This panel closes the front of a 16 kg rack supply, holds its controls and lets in all its cooling air. Positions are (x,z) in mm from mid-width and the lower edge, seen from behind.

- Rack: 19 inch, 2U; 482.6 wide, 88.1 high on a pitch of 88.9, slots 465.1 × 76.2 apart.
- Chassis behind: M4 threads at x ±206.5, z 14/34/54/74, and at (−130,10.5), (60,10.5).
- Two handles: M4, x ±188, z 14/74. Either may take the unit's weight, 160 N, straight out.
- Two 80 mm fans side by side, centred on (−35,44), drawing 65 m³/h.
- Breaker: rocker 20 × 26 at (−160,46), M3 threads 21 above and below.
- Display board: M3 fixings at x 67/183, z 21/67. LCD area 66 × 16 at (139,44), 7 mm encoder bush at (82,39), 5 mm lamp at (82,61).
- M4 earth stud at (−130,22).

Side rails carry the weight. Indoors, IP20. 300 a year.

A flat 3 mm plate of 5052 aluminium does all of this without a bend. It is laser-cut and powder-coated, which suits 300 a year and so many openings. At 88 mm high it stays 0.1 mm under the standard panel and 0.9 mm under the 2U pitch.

Twenty upright slots, 62 × 5 mm at 8 mm pitch, lie within the outline of the two fans. Their 6,100 mm² pass 0.018 m³/s at about 3 m/s, and the 5 mm width meets IP20. The webs between them are 3 mm, as wide as the plate is thick.

The slots leave only 26 mm of the height, so I check the pull there. With 160 N on one handle, the far chassis screws take 160 × 18.5 / 413 = 7.2 N. At the first slot that gives 7.2 N × 318 mm / 39 mm³ = 59 MPa, well under this alloy's yield.

The rocker opening is 21 × 28 mm, 0.5 mm clear at the sides and 1 mm above and below. Display fixings and earth stud are pressed into plain holes. Mask these holes, and a 12 mm circle round the stud's hole on the back, before coating: powder there would keep the fixings out and the panel off its earth.

The laser leaves all cut edges sharp, and hands meet them at the rim and the openings. The rim and the openings are therefore broken by 0.25 mm on both faces, before the plate is coated. The screw holes are covered once the panel is fitted, and stay plain. Leave the five press holes sharp: the display fixings and the earth stud grip in the metal at their edges.

The model, in CadQuery:

```python
"""Front panel. Seen from behind, lying on its front face."""

import cadquery as cq

HEIGHT = 88
EDGE_BREAK = 0.25  # on the cut edges that a hand meets
MID_Z = HEIGHT / 2
VENT_W, VENT_PITCH, VENT_COUNT = 5, 8, 20
INTAKE_H = 62
PANEL_W, PANEL_T, RACK_HOLES, RACK_SLOT = 482.6, 3, (465.1, 76.2), (10, 6.6)  # IEC 60297, 2U
PANEL_SCREWS = [(x, z) for x in (-206.5, 206.5) for z in range(14, 75, 20)] + [(-130, 10.5), (60, 10.5)]
HANDLE_X = 188
HANDLE_SPAN = 60
M3_CLEAR = 3.4
M4_CLEAR = 4.5
CLINCH_M3 = 4.2
SINK_X = -35
DISPLAY_X = 125
DISPLAY_HOLES = [(x, y) for x in (-58, 58) for y in (-23, 23)]
LCD_AT = (-14, 0)
LCD_WINDOW = (66, 16)
ENCODER_AT = (43, -5)
LAMP_AT = (43, 17)
BREAKER_AT = (-160, 46)
BREAKER_PITCH = 42
ROCKER = (20, 26)
PANEL_BOND = (-130, 22)


def about(centre, points):
    """Points given about a centre, in the centre's own frame."""
    x, y, *_ = centre
    return [(x + i, y + j) for i, j in points]


HANDLE_SCREWS = [(i * HANDLE_X, MID_Z + j * HANDLE_SPAN / 2) for i in (-1, 1) for j in (-1, 1)]
BREAKER_HOLES = [(0, -BREAKER_PITCH / 2), (0, BREAKER_PITCH / 2)]


def discs(points, d):
    return cq.Workplane("XY").pushPoints(points).circle(d / 2).extrude(PANEL_T)


def rounded_plate(centre, width, height, radius):
    return cq.Workplane("XY").center(*centre).rect(width, height).extrude(PANEL_T).edges("|Z").fillet(radius)


display = lambda points: [(DISPLAY_X - x, MID_Z + y) for x, y in points]

rack_slots = (
    cq.Workplane("XY")
    .center(0, MID_Z)
    .rarray(*RACK_HOLES, 2, 2)
    .slot2D(*RACK_SLOT)
    .extrude(PANEL_T)
)
intake = (
    cq.Workplane("XY")
    .center(SINK_X, MID_Z)
    .rarray(VENT_PITCH, 1, VENT_COUNT, 1)
    .slot2D(INTAKE_H, VENT_W, 90)
    .extrude(PANEL_T)
)

panel = (
    rounded_plate((0, MID_Z), PANEL_W, HEIGHT, 1.5)
    .cut(rack_slots)
    # intake and openings for the controls
    .cut(intake)
    .cut(rounded_plate(BREAKER_AT, ROCKER[0] + 1, ROCKER[1] + 2, 1))
    .cut(rounded_plate(display([LCD_AT])[0], *LCD_WINDOW, 1.5))
    .cut(discs(display([ENCODER_AT]), 8))
    .cut(discs(display([LAMP_AT]), 5.5))
    # rim and openings, on both faces
    .faces("|Z").edges().chamfer(EDGE_BREAK)
    # screw and press holes, cut last so that their edges stay sharp
    .cut(discs(about(BREAKER_AT, BREAKER_HOLES), M3_CLEAR))
    .cut(discs(HANDLE_SCREWS + PANEL_SCREWS, M4_CLEAR))
    .cut(discs([PANEL_BOND], 4))
    .cut(discs(display(DISPLAY_HOLES), CLINCH_M3))
)

result = panel
```
